On a patrol robot's deck a lidar and the hood around it, about 2.5 kg together, stand on two upright aluminium sheets that sway sideways when a wheel hits a sill; at 3 g the top pushes with some 75 N. The sheets are 3 mm thick, 110 wide and 219 high, their inner faces 105 mm apart, and a window of 60 × 150 leaves an upright 25 mm wide at each edge. Two identical ties are wanted, 240 a year, each held from outside by M4 screws through the rear uprights, 44 mm behind the lidar's axis and 22 mm above and below the tie's middle; the ties' middles are 119 mm apart, and at least 50 mm must stay open between them for cables.

Four uprights of 25 × 3 mm bend easily sideways: over the window's height alone they would give more than a millimetre at 75 N. A plate across them works in shear and is far stiffer, so each tie is a shallow channel with its web across the gap.

It is laser-cut from 1.52 mm aluminium 5052 and bent twice, at an inside radius of 2. The web is 66 mm high. That leaves 53 mm between the two ties for the cables. Outside, the channel measures 104.96 mm, to fit between the sheets.

The flanges reach back 21.8 mm from the web's face. Each has two clinch nuts, 44 mm apart in height, so the joint resists turning as well as sliding. The nuts sit about midway between web and flange edge. They let the screws go in from outside, where a key can reach.

The model, in CadQuery:

```python
"""Lidar brace. A shear plate between the two legs."""

import cadquery as cq

LEG_Y = 54
LEG_T = 3.04
BRACE_Z, BRACE_HEIGHT, BRACE_T, BRACE_X = (300, 419), 66, 1.52, (-54, -44, -33)  # below and above the loom; from the lidar's axis: edge, screws, web
BRACE_SCREWS = [z + side * (BRACE_HEIGHT / 2 - 11) for z in BRACE_Z for side in (1, -1)]
CLINCH = {4: 5.4, 5: 6.4}  # holes for clinch nuts


def block(x0, x1, width, radius):
    """A block as high as the brace, with its two upright edges at x1 rounded."""
    return (
        cq.Workplane("XY", origin=(x0, 0, 0))
        .box(x1 - x0, width, BRACE_HEIGHT, centered=(False, True, True))
        .edges("|Z and >X")
        .fillet(radius)
    )


BRACE_HALF = LEG_Y - LEG_T / 2

edge, screw_x, web = BRACE_X
holes = (
    cq.Workplane("XZ")
    .pushPoints([(screw_x, z - BRACE_Z[0]) for z in BRACE_SCREWS[:2]])
    .circle(CLINCH[4] / 2)
    .extrude(BRACE_HALF + 1, both=True)
)
brace = (
    block(edge, web + BRACE_T / 2, 2 * BRACE_HALF, 2 + BRACE_T)
    .cut(block(edge, web - BRACE_T / 2, 2 * (BRACE_HALF - BRACE_T), 2))
    .cut(holes)
)

result = brace
```
